We need the common conductor of a dual thyristor module: 666 A rms, 20,000 a year. Datum: midway between the chips, on the ceramic plate that it rests on.

- Chips at x = ±18 mm are pressed on it with 9 kN each; contact faces at z = 4.8 mm. At -18 it meets a flat 30 mm anode, pressed over its middle 25 mm.
- At +18 it meets a washer, 25 mm outside and 7 mm inside. A rubber ring round that, 32 mm across, hangs 0.4 mm below the contact face.
- That chip's gate contact needs a 4 mm bore, 4.1 mm deep. Its wire, 1.2 mm over the sleeve, leaves at 105° from x, axis 1.1 mm below the face.
- Plastic feet, 12.7 mm across, stand at x = 0 and ±27.5, y = ±18 mm.
- A knurled 1.2 mm solder pin goes in at (-8.8, 16.5).
- The M8 terminal is at x = -59.5 mm, top at z = 17 mm, with 200 N down. The case opening at x = -45.5 mm is 19.3 mm wide; the terminal's bed beyond is 22.3 mm wide.

Half-hard copper for the current, 5 mm thick. The case opening allows a 19 mm neck: 95 mm² in the riser, 7.0 A/mm², acceptable on a short bar cooled at its ends. Outside, the terminal widens to 22 mm.

At this volume I stamp and bend it in a progressive die. Both bends have a 5 mm inner radius, one thickness, with a 60° riser between them. The 200 N push gives 200 × 25.6 / 66 = 78 MPa at the riser's foot, where the grinding runs into the bend and leaves 4.56 mm. Half-hard copper bears some 180 MPa before it yields; soft copper, at 70 or less, would stay bent.

Pressed contacts need flat, parallel faces, so 0.1 mm is ground off each side of the pad, leaving 4.8 mm. The pad is wide, to spread heat, and scalloped at 13 mm round the feet. The outer scallops reach 1.15 mm under the anode's rim, but stay 1.35 mm outside the pressed 25 mm.

At x = +18 a 4 mm wide moat is milled 0.9 mm deep round a 25 mm pole, which leaves the rubber ring 0.5 mm of room. The gate bore leaves 0.7 mm of copper below it, and an open slot, 1.5 mm wide and 2 mm deep, takes the ready-bent wire. The pin's hole is 1.15 mm, for a press fit.

CAD program (build123d, mm):

```python
"""Common bar."""

from math import cos, radians, sin, tan
from build123d import *

PLAY = 0.2
BASE_L = 92
BASE_W = 50
BASE_T = 7.5
BED_H = 1
STACK_PITCH = 36
STACKS = (-STACK_PITCH / 2, STACK_PITCH / 2)
CERAMIC_T = 1
POLE_D = 25
POLE_H = 0.9
MOAT_W = 4
MOLY_T = 0.3
PIN_HOLE = 1.15
PIN_DRILLED = 3.2
BAR_PIN = Pos(-8.8, 16.5)
GATE_HEAD_H = 0.3
GATE_REACH = 21.5
GATE_BORE, SLOT_W, SLOT_H = 4, 1.5, 2  # open toward the chip: the bent wire is laid in
PLUNGER_H = 2.3
COIL_FITTED = 1.8
BORE_H = GATE_HEAD_H + PLUNGER_H + COIL_FITTED - MOLY_T
GATE_ANGLES = (-90, 105)
SCREW_X = 27.5
SCREW_Y = 18
SCREWS = [(i * SCREW_X, j * SCREW_Y) for j in (-1, 1) for i in (j, 0, -j)]
SCALLOP_D = 13
BAR_TOP, BAR_END, BAR_W, BAR_R = 26.5, -68.5, 22, 2
BAR_T, BAR_SKIM, SKIM_X = 5, 0.1, -33.9  # both faces of the pad are ground
PAD_D, PAD_W, NECK_W = 32, 38, 19  # the pad spreads the heat; the neck fills the case opening
RISER_X, RISER_ANGLE, BAR_BEND, SHOULDER_ANGLE = -32, 60, 5, 9
TERMINAL_X = -59.5
BAR_HOLE = 9
END_X = 45.5
BED_Z = BASE_T + BED_H
BAR_Z = BED_Z + CERAMIC_T
PAD_T = BAR_T - 2 * BAR_SKIM
CELL_Z = BAR_Z + PAD_T
BEND_SPAN = 2 * BAR_BEND + BAR_T
RISER_L = (BAR_TOP - CELL_Z - BAR_SKIM - BEND_SPAN * (1 - cos(radians(RISER_ANGLE)))) / sin(radians(RISER_ANGLE))
CREST_X = RISER_X - BEND_SPAN * sin(radians(RISER_ANGLE)) - RISER_L * cos(radians(RISER_ANGLE))
UPPER_BEND = Pos(CREST_X, 0, BAR_TOP - BAR_T - BAR_BEND)


def ring(outside, bore, height):
    with BuildPart() as part:
        with BuildSketch():
            Circle(outside / 2)
            Circle(bore / 2, mode=Mode.SUBTRACT)
        extrude(amount=height)
    return part.part


def pad_outline():
    """The bar's pad under both chips, scalloped round the frame's feet."""
    with BuildSketch() as outline:
        Rectangle(2 * SCREW_X, PAD_W)
        with Locations(*[(x, 0) for x in STACKS]):
            Circle(PAD_D / 2)
        with Locations(*SCREWS):
            Circle(SCALLOP_D / 2, mode=Mode.SUBTRACT)
        fillet([v for v in outline.vertices() if abs(v.Y) > 1 and abs(abs(v.Y) - SCREW_Y) > PLAY], BAR_R)
    return outline.sketch


def bar_outline(end=BAR_END, shoulder=-END_X):
    """The common bar from above; the terminal reaches from end to shoulder."""
    with BuildSketch() as outline:
        with Locations((end, 0)):
            Rectangle(-end, NECK_W, align=(Align.MIN, Align.CENTER))
            Rectangle(shoulder - end, BAR_W, align=(Align.MIN, Align.CENTER))
        fillet(outline.vertices().group_by(Axis.X)[0], BAR_R)
        add(pad_outline())
    return outline.sketch


def bar_strip(width):
    """The cranked strip, before it is trimmed and ground; z = 0 is the ceramic's top."""
    low, high, tangent = PAD_T / 2, BAR_TOP - BAR_Z - BAR_T / 2, BEND_SPAN / 2 * tan(radians(RISER_ANGLE / 2))
    with BuildPart() as strip:
        with BuildLine(Plane.XZ):
            FilletPolyline((END_X, low), (RISER_X - tangent, low), (CREST_X + tangent, high), (BAR_END, high), radius=BEND_SPAN / 2)
        with BuildSketch(Plane.YZ.offset(END_X)):
            with Locations((0, low)):
                Rectangle(width, BAR_T)
        sweep()
    return strip.part


top = BAR_TOP - BAR_Z
with BuildPart() as part:
    add(bar_strip(BASE_W))
    extrude(bar_outline(), amount=top, mode=Mode.INTERSECT)
    with Locations(UPPER_BEND * Pos(Z=-BAR_Z) * Rot(Y=SHOULDER_ANGLE)):  # the terminal's shoulders lie in the bend
        with GridLocations(0, NECK_W + BAR_T, 1, 2):
            Box(BAR_T, BAR_T, BEND_SPAN, align=(Align.MIN, Align.CENTER, Align.MIN), mode=Mode.SUBTRACT)
    with Locations((SKIM_X, 0, PAD_T)):
        Box(BASE_L, BASE_W, BAR_T, align=(Align.MIN, Align.CENTER, Align.MIN), mode=Mode.SUBTRACT)
    with Locations(Pos(STACKS[1], 0, PAD_T) * Rot(Z=GATE_ANGLES[1])):  # pole and gate contact of the chip at x = +18
        add(ring(POLE_D + 2 * MOAT_W, POLE_D, -POLE_H), mode=Mode.SUBTRACT)
        Hole(GATE_BORE / 2, BORE_H)
        Box(GATE_REACH, SLOT_W, SLOT_H, align=(Align.MIN, Align.CENTER, Align.MAX), mode=Mode.SUBTRACT)
    with Locations(BAR_PIN * Pos(Z=PAD_T)):
        Hole(PIN_HOLE / 2, PIN_DRILLED)
    with Locations((TERMINAL_X, 0, top)):
        Hole(BAR_HOLE / 2)

result = part.part
```
